This is the outer body of a bayonet radiator cap. The user grips it, and its two lugs hook under the cams of the filler neck. Heights are in mm above the lugs' upper faces.

- Neck: 56.39–56.77 outside, rim at 5.46–5.72.
- Lugs 20.83–21.84 wide, tips 50.80–52.32 apart. Turned clockwise, they ride onto a ramp; their other ends catch a safety stop.
- Skirt 57.15–57.79 inside.
- It turns freely on a core: a journal up to 14.4 across, between flat faces at 5.73 and 6.94. The upper face is 22.5 across.
- A 50.5 rubber ring passes between the lugs at assembly.
- Springs push the centre up with 184 N, held by the lugs. A palm may press with 250 N. Turning takes about 1.75 N m.
- Room: an 80 circle, and no higher than 10.4.
- Wet with glycol coolant, up to 130 °C.
- 1,000,000 a year.

The shell must carry 184 N through two lugs, turn on its core and cost little. I draw it from 0.91 mm stainless 304, which leaves 0.3 mm of play between the core's faces.

A recess 2 mm deep brings the floor down to them; its 14.8 mm hole clears the journal. The lugs are folded inward from the skirt, 21.5 mm wide and 51.5 mm apart, so the rubber ring passes. Notches beside them free the fold from the skirt. Each leading end dips 10° to ride onto the ramp, and the square heel catches the stop.

At 92 N on the tip of a lug, bending is 92 × 4.15 / (16.6 × 0.91² / 6) = 167 MPa, below the roughly 210 MPa proof strength when cold. At 130 °C that falls to about 145 MPa, so the lug's surface may yield a little, but bending it right through takes 145 × 16.6 × 0.91² / 4 = 498 N mm, against the 92 × 4.15 = 382 N mm it carries: it holds.

Four lobes, 70 mm across, give grip. The skirt is 57.7 mm inside at its edge, but 3° of draft narrows it to 57.1 under the top corner: slightly under the range, yet clear of the neck. The bulges over the lugs are 58.9 mm apart.

The part in CadQuery (millimetres):

```python
"""Shell. Z = 0 is its top face, 8.79 mm above the lugs' upper faces."""

from math import acos, atan2, cos, degrees, hypot, radians, sin, tan
import cadquery as cq

LUG_W = 21.5
LUG_GAP = 51.5  # between the lugs' tips
SKIRT_BORE = 57.7  # at the skirt's edge
SHELL_T = 0.91
SKIRT_DEPTH, SKIRT_DRAFT = 8.5, 3
EDGE_R = 2.8
LOBE_AT, LOBE_ANGLE, LOBE_R, LOBE_FLANK, LOBE_BLEND = 30.5, 30, 4.5, 42, 13
BULGE, BULGE_W, BULGE_R = 0.6, 30, 6  # the wall stands out over each lug
LUG_ROOT, LUG_DEPTH, LUG_BEND_R = 7, 9.7, 1
LEAD_L, LEAD_ANGLE, LEAD_R = 4, 10, 10  # the lug's leading end dips to ride onto the cam; its heel catches the safety stop
NOTCH_W, NOTCH_H, NOTCH_RUN, NOTCH_R, NOTCH_BLEND = 1.5, 2.4, 3.5, 0.5, 4
RECESS_FLOOR_D, RECESS_TOP_D, RECESS_DEPTH, RECESS_R = 25.5, 28, 2, 1.5
SHELL_HOLE_D = 14.8  # runs on the core's journal
DRAW_DEPTH = 15  # of the drawing die
SKIRT_R = SKIRT_BORE / 2 + SHELL_T


def polar(radius, angle):
    return cq.Vector(radius * cos(radians(angle)), radius * sin(radians(angle)))


def arc(centre, radius, start, end):
    """The start, middle and end points of an arc between two angles."""
    return [centre + polar(radius, angle) for angle in (start, (start + end) / 2, end)]


def skirt_outline(inset, z):
    """The skirt's outline at height z: a circle with a bulge over each lug, and four grip lobes."""
    r, blend_r = SKIRT_R - inset, LOBE_BLEND + inset
    middle = cq.Vector(0, 0)
    blend_at = SKIRT_R + LOBE_BLEND  # the blends' centres, from the middle

    # the lobe's flanks run into the circle
    normal = 90 - LOBE_FLANK
    reach = LOBE_AT * sin(radians(LOBE_FLANK)) + LOBE_R + LOBE_BLEND
    spread = normal - degrees(acos(reach / blend_at))
    low, high = LOBE_ANGLE - spread, LOBE_ANGLE + spread
    low_normal, high_normal = LOBE_ANGLE - normal, LOBE_ANGLE + normal

    # the bulge's rounded corner runs into the circle
    corner_at = SKIRT_R + BULGE - BULGE_R
    corner_angle = degrees(acos((BULGE_W / 2 - BULGE_R) / corner_at))
    corner = polar(corner_at, corner_angle)
    bulge_angle = corner_angle - degrees(
        acos((blend_at**2 + corner_at**2 - (BULGE_R + LOBE_BLEND) ** 2) / (2 * blend_at * corner_at))
    )
    across = polar(blend_at, bulge_angle) - corner
    contact = degrees(atan2(across.y, across.x))

    quarter = [
        arc(polar(blend_at, low), blend_r, low + 180, low_normal + 180),
        arc(polar(LOBE_AT, LOBE_ANGLE), LOBE_R - inset, low_normal, high_normal),
        arc(polar(blend_at, high), blend_r, high_normal + 180, high + 180),
        arc(middle, r, high, bulge_angle),
        arc(polar(blend_at, bulge_angle), blend_r, bulge_angle + 180, contact + 180),
        arc(corner, BULGE_R - inset, contact, corner_angle),
    ]
    mirrored = [[cq.Vector(-p.x, p.y) for p in reversed(points)] for points in reversed(quarter)]
    half = [
        arc(middle, r, -low, low),
        *quarter,
        arc(middle, r + BULGE, corner_angle, 180 - corner_angle),
        *mirrored,
    ]
    arcs = half + [[-p for p in points] for points in half]

    at = arcs[0][0]
    outline = cq.Workplane("XY", origin=(0, 0, z)).moveTo(at.x, at.y)
    for start, mid, end in arcs:
        if (start - at).Length > 1e-6:
            outline = outline.lineTo(start.x, start.y)  # a lobe's flank
        outline = outline.threePointArc(mid, end)
        at = end
    return outline.close().val()


def shell_form(inset):
    """The solid within the drawn cup's outside (inset 0) or inside (inset SHELL_T)."""
    wall_x, wall_y = (RECESS_TOP_D - RECESS_FLOOR_D) / 2, RECESS_DEPTH
    shift = inset * wall_y / (wall_x + hypot(wall_x, wall_y))
    slope = tan(radians(SKIRT_DRAFT))
    bottom = skirt_outline(inset - (DRAW_DEPTH - SKIRT_DEPTH) * slope, -DRAW_DEPTH)
    top = skirt_outline(inset + (SKIRT_DEPTH - inset) * slope, -inset)
    floor = (0, 0, -inset - RECESS_DEPTH)
    mouth = (0, 0, -inset)
    recess = cq.Solid.makeCone(
        RECESS_FLOOR_D / 2 + shift, RECESS_TOP_D / 2 + shift, RECESS_DEPTH, cq.Vector(*floor)
    )
    return (
        cq.Workplane(obj=cq.Solid.makeLoft([bottom, top], True))
        .faces(">Z").edges().fillet(EDGE_R - inset)
        .cut(cq.Workplane(obj=recess))
        .edges(cq.selectors.NearestToPointSelector(floor)).fillet(RECESS_R + inset)
        .edges(cq.selectors.NearestToPointSelector(mouth)).fillet(RECESS_R + SHELL_T - inset)
    )


def trimmed_shell(lug_end):
    """The cup, pierced, trimmed and notched, with its lugs straight down to lug_end."""
    x, notch_z, far = LUG_W / 2, NOTCH_H - SKIRT_DEPTH, 2 * SKIRT_R
    trim = (
        cq.Workplane("XZ")
        .polyline([(0, -far), (far, -far), (far, -SKIRT_DEPTH), (x + NOTCH_RUN, -SKIRT_DEPTH),
                   (x + NOTCH_W, notch_z), (x, notch_z), (x, -lug_end), (0, -lug_end)])
        .close()
        .extrude(far, both=True)
        .edges(cq.selectors.NearestToPointSelector((x + NOTCH_RUN, 0, -SKIRT_DEPTH))).fillet(NOTCH_BLEND)
        .edges("|Y").edges(">Z").fillet(NOTCH_R)
        .mirror("YZ", union=True)
    )
    return (
        shell_form(0)
        .cut(shell_form(SHELL_T))
        .cut(cq.Workplane("XY").circle(SHELL_HOLE_D / 2).extrude(DRAW_DEPTH, both=True))
        .cut(trim)
    )


def lug_form(inset):
    """The solid within the front lug's outside (inset 0) or inside (inset SHELL_T), taken all round."""
    slope = tan(radians(SKIRT_DRAFT))
    r = SKIRT_R + BULGE - inset + (DRAW_DEPTH - SKIRT_DEPTH) * slope
    lead = radians(LEAD_ANGLE)
    x, z = LEAD_L - LUG_W / 2 - inset * tan(lead / 2), inset - LUG_DEPTH
    height = DRAW_DEPTH - LUG_ROOT
    side = (
        cq.Workplane("XZ")
        .polyline([(x, z), (r, z), (r, 0), (x - r, 0), (x - r, z - r * tan(lead))])
        .close()
        .extrude(r, both=True)
        .edges(cq.selectors.NearestToPointSelector((x, 0, z))).fillet(LEAD_R + inset)
    )
    return (
        cq.Workplane(obj=cq.Solid.makeCone(r, r - height * slope, height, cq.Vector(0, 0, -DRAW_DEPTH)))
        .intersect(side)
        .edges("not (%LINE or >Z)").fillet(LUG_BEND_R + SHELL_T - inset)
    )


lug = (
    lug_form(0)
    .cut(lug_form(SHELL_T))
    .cut(cq.Workplane("XY").circle(LUG_GAP / 2).extrude(DRAW_DEPTH, both=True))
    .intersect(cq.Workplane("XY", origin=(0, -SKIRT_R, 0)).box(LUG_W, SKIRT_R, 2 * DRAW_DEPTH))
)
shell = (
    trimmed_shell(LUG_ROOT)
    .union(lug)
    .union(lug.rotate((0, 0, 0), (0, 0, 1), 180))
)

result = shell
```
